This guide closes the top of a small oil cylinder in a vacuum pump's aluminium housing and steers the 9.95 mm steel stem that passes through it into the vacuum room above. It sits on a shoulder, the datum, in a bore 25 mm wide and 12 mm deep over the 22 mm cylinder, and is fitted from above over the stem, whose O-ring then stands 10.5 mm across; in service the ring's middle slides between 4.5 and 12.5 mm above the shoulder. A cross hole in the stem must stay reachable from 23 mm up, and gas must pass round the guide to an 18 mm side passage in the room, which is 39 mm across at its floor; the oil below is at 1.6 bar gauge and up to about 90 °C, and 2,400 guides a year are required.

Oil at 1.6 bar gauge below and vacuum above make 2.6 bar across the guide. On the 413 mm² between the 25 mm bore and the stem, that lifts it with 107 N. A press fit must hold this and keep oil out of the vacuum, so the foot is 25.04 across and grips over 11.5 of the 12 mm, behind a 0.5 mm chamfer.

The guide is turned from tin bronze, which runs well on a steel stem. Aluminium grows a little more, but at 90 °C about 0.03 mm of the 0.04 grip remains.

Its bore is 10 mm and the whole guide 20 long, twice the stem's diameter, so the O-ring stays inside over its full travel. The mouth at the bottom is 11 wide and leads the 10.5 mm ring in without cutting it. Above the foot the guide narrows to 16, which leaves over 11 mm all round for the gas, and it ends 3 mm below the stem's cross hole.

CAD program (build123d, mm):

```python
"""Valve guide."""

from build123d import *

TIGHT = 0.04
GUIDE_D = 25
GUIDE_L = 12
GUIDE_H = 20
STEM_D = 10
ADD = Mode.ADD


def turned(profile, mode=ADD, arc=360):
    """Revolves points (r, z) about z."""
    with BuildSketch(Plane.XZ) as sketch:
        Polygon(*profile, align=None)
    revolve(sketch.sketch, Axis.Z, arc, mode=mode)


r, bore = (GUIDE_D + TIGHT) / 2, STEM_D / 2
with BuildPart() as part:
    turned([(bore + 0.5, 0), (r - 0.5, 0), (r, 0.5), (r, GUIDE_L), (8, GUIDE_L), (8, GUIDE_H), (bore, GUIDE_H), (bore, 1)])

result = part.part
```
